Hang a depth camera under the deck of a serving robot, looking out level through a window.

Datum: the deck's underside, at the middle of the camera's rear face; distances in mm.
- Camera: 70 wide, 22 high, 65 g. Two M3 threads in its rear face, 6 deep, 26 to each side of the middle and 14 below the deck.
- Deck: two M4 threads, 15 behind the camera's rear face and 16 to each side. Their line sets the camera's bearing, so the part itself is square.
- All screws are driven from below or behind.
- Nothing may stand in front of the camera's rear face, or reach lower than 30.
- The camera must keep its aim while the robot rolls over 5 mm floor edges.
- Two per robot, one on each side; 6,000 a year.

With 65 g to hold, strength hardly matters; a steady aim does. One bend in 2 mm DC01 gives a foot under the deck and a plate behind the camera. It is laser-cut, bent on the brake and zinc plated.

The part is 64 mm wide. That takes in both camera screws, 52 mm apart, and stays within the camera's own 70 mm, so it can't show beside it. The foot runs 24 mm back, 9 mm past the centres of its screws. The plate hangs 22 mm down, 8 mm past the camera's screws, and ends above the camera's lower edge.

Holes are 3.4 mm for M3 and 4.5 mm for M4. Because the deck's threads set the direction, the bracket needs no hand, and both sides use the same piece.

CAD program (build123d, mm):

```python
"""Stereo bracket."""

import math
from build123d import *

FAR = 300  # beyond the robot's plan
CLEAR = {3: 3.4, 4: 4.5, 5: 5.5, 6: 6.6, 8: 9}  # clearance holes, ISO 273 medium
SIDES = (1, -1)  # left, right
DECK_Z = 240
LIDAR_X = 150
LIDAR_SEAT_L, LIDAR_FOOT_L = 58, 34
STEREO_X, STEREO_Y, STEREO_DROP, STEREO_YAW = 196, 56, 14, 25  # both look level: their fields span 141 degrees, and take in the floor from 350 on and the robot's own height at 1.5 m
STEREO_PITCH = 52
DOWN = (0, 0, -1)
SIDE_VIEW = Plane.XZ  # u = x, v = z; it faces -y


def tan(angle):
    return math.tan(math.radians(angle))


def aim(at, way):
    """A place whose z axis points that way: the side of a screw's head."""
    return Plane(Vector(at), z_dir=Vector(way)).location


def grid(x, y, pitch):
    dx, dy = pitch if isinstance(pitch, tuple) else (pitch, pitch)
    return [(x + i * dx / 2, y + j * dy / 2) for i in SIDES for j in SIDES]


def outline(points, grow=0):
    with BuildSketch() as sketch:
        area = sum(a[0] * b[1] - a[1] * b[0] for a, b in zip(points, points[1:] + points[:1]))
        Polygon(*[p[:2] for p in (points if area > 0 else points[::-1])], align=None)
        for u, v, r in (p for p in points if len(p) == 3):
            fillet(sketch.vertices().sort_by_distance((u, v, 0))[0], r)
        if grow:
            offset(amount=grow, kind=Kind.INTERSECTION)
    return sketch.sketch


def prism(plane, points, start=-FAR, end=FAR, grow=0, taper=0):
    with BuildPart() as part:
        extrude(plane.offset(start) * outline(points, grow), end - start, dir=plane.z_dir, taper=taper)
    return part.part


def turned(points):
    with BuildPart() as part:
        revolve(Plane.XZ * outline(points), Axis.Z)
    return part.part


def pegs(places, d, length, draft=0):
    """Pins, holes or bosses that run back from each place, and widen by the draft."""
    peg = turned([(0, 0), (d / 2, 0), (d / 2 + abs(length) * tan(draft), -length), (0, -length)])
    return [place * peg for place in places]


def folded(plane, path, t, r, start=-FAR, end=FAR):
    """Sheet of thickness t whose middle follows the path, bent to the inner radius r."""
    points = [Vector(p) for p in path]
    ways = [(b - a).normalized() for a, b in zip(points, points[1:])]
    faces = {1: [], -1: []}
    for p, a, b in zip(points, ways[:1] + ways, ways + ways[-1:]):
        mitre, turn = Vector(-a.Y - b.Y, a.X + b.X) * (t / 2 / (1 + a.dot(b))), a.cross(b).Z
        for side in SIDES:
            corner = p + mitre * side
            faces[side].append((corner.X, corner.Y, *([r if turn * side > 0 else r + t] if abs(turn) > 1e-6 else [])))
    return prism(plane, faces[1] + faces[-1][::-1], start, end)


STEREO_FOLD = (SIDE_VIEW, [(-24, -1), (-1, -1), (-1, -STEREO_DROP - 8)], 2, 2)
STEREO_AT = [Location((STEREO_X, s * STEREO_Y, DECK_Z), (0, 0, s * STEREO_YAW)) for s in SIDES]
STEREO_CAMERA_AT = [at * Pos(0, 0, -STEREO_DROP) for at in STEREO_AT]
SENSOR_SCREWS = [*[aim((*p, DECK_Z - 2), DOWN) for p in grid(LIDAR_X - (LIDAR_SEAT_L - LIDAR_FOOT_L) / 2, 0, (20, 106))],
                 *[at * aim((-15, k * 16, -2), DOWN) for at in STEREO_AT for k in SIDES]]
STEREO_SCREWS = [at * aim((-2, k * STEREO_PITCH / 2, 0), (-1, 0, 0)) for at in STEREO_CAMERA_AT for k in SIDES]


def bores(*groups):
    """Through holes in plate: (places of the screws, diameter), ..."""
    return [peg for places, d in groups for peg in pegs([at * Pos(0, 0, 1) for at in places], d, 18)]


def bracket(fold, width, *groups):
    """A bent strip of that width, with rounded corners and its holes."""
    plane, path, *_ = fold
    with BuildPart() as part:
        add(folded(*fold, -width / 2, width / 2))
        corners = [plane.from_local_coords((*end, s * width / 2)) for end in (path[0], path[-1]) for s in SIDES]
        fillet([e for e in part.edges() if any((e.center() - p).length < 0.01 for p in corners)], min(4, width / 4))
        if groups:
            add(bores(*groups), mode=Mode.SUBTRACT)
    return part.part


def seen_from(place, screws):
    return [place.inverse() * at for at in screws]


result = bracket(STEREO_FOLD, 64, (seen_from(STEREO_AT[0], STEREO_SCREWS[:2]), CLEAR[3]), (seen_from(STEREO_AT[0], SENSOR_SCREWS[4:6]), CLEAR[4]))
```
